At the front of a telescopic boom, the innermost steel tube moves out over a support that carries it from below. The tube is 70 mm wide with 6 mm walls and 12 mm outer corner radii, so its underside is flat for 46 mm. The support hangs on a 25 mm cross pin, turned to 24.95 mm, between two plates 90 mm apart, and the tube's underside runs 24 mm above the pin's axis. Below the support is the round eye of a cylinder's rod end, 64 mm across, with its centre 50 mm further out than the pin's axis and 51 mm below it. With the load at full reach the tube presses down with about 27 kN and bends slightly; it travels 1,175 mm at up to 30 mm/s, coated and greased, in site dust. The support must be easy to renew. One per machine, 150 a year.

A roller would touch the thin tube along a line, so this is a sliding block with a long face. It is oil-filled nylon (PA6), which spares the tube's coating and still slides when grease is short. It is sawn from bar, milled and drilled.

The 25 mm hole lets the block settle on its pin as the tube bends, so its whole length keeps bearing. The face is 80 mm long and lies 23.9 mm above the pin, which leaves 0.1 mm for fitting.

Pressure in the middle of the tube's underside would only bend its wall inwards. A groove 22 mm wide and 2 mm deep therefore leaves the load to the outer 12 mm of the flat on each side, next to the upright walls. The pressure is 27 kN / (2 × 12 × 74 mm) = 15 MPa. The groove also shows wear: the shoe is renewed before it disappears.

At 89 mm wide it fits between the plates with 1 mm to spare. The leading edges are rounded to 3 mm, so that they do not scrape off the grease. The edges underneath are rounded to 8 mm, which clears the rod end by 2 mm; a square edge would touch it.

The part in CadQuery (millimetres):

```python
"""Collar shoe. The pin's axis is Z, the tube runs along X, and the sliding face looks up, towards +Y."""

import cadquery as cq

PIN = 25
BOOM_WALL = 6
MIDDLE = (140, 90)
INNER = (120, 70)
SHOE, SHOE_RISE, SHOE_EDGES = (55, 45), 23.9, (3, 8)  # length of a shorter shoe (not used here) and height; sliding face above the pin; radii at the face and underneath
SHOE_LAND, SHOE_RELIEF = 12, 2  # a shoe bears on this much of the tube's flat beside each web, and is relieved between
LONG_SHOE = 80


def relief_width(section):
    return section[1] - 4 * BOOM_WALL - 2 * SHOE_LAND


gap = MIDDLE[1]
length = LONG_SHOE
slider = INNER

under, (lead, belly), relief = SHOE_RISE - SHOE[1], SHOE_EDGES, relief_width(slider)

part = (
    cq.Workplane("XY", origin=(0, under, 0))
    .box(length, SHOE[1], gap - 1, centered=(True, False, True))
    .edges("|Z and >Y").fillet(lead)
    .edges("|Z and <Y").fillet(belly)
    .faces(">Z").workplane(origin=(0, 0, 0))
    .hole(PIN)
)

channel = (
    cq.Workplane("XY", origin=(0, SHOE_RISE - SHOE_RELIEF, 0))
    .box(2 * length, SHOE[1], relief, centered=(True, False, True))
)

result = part.cut(channel)
```
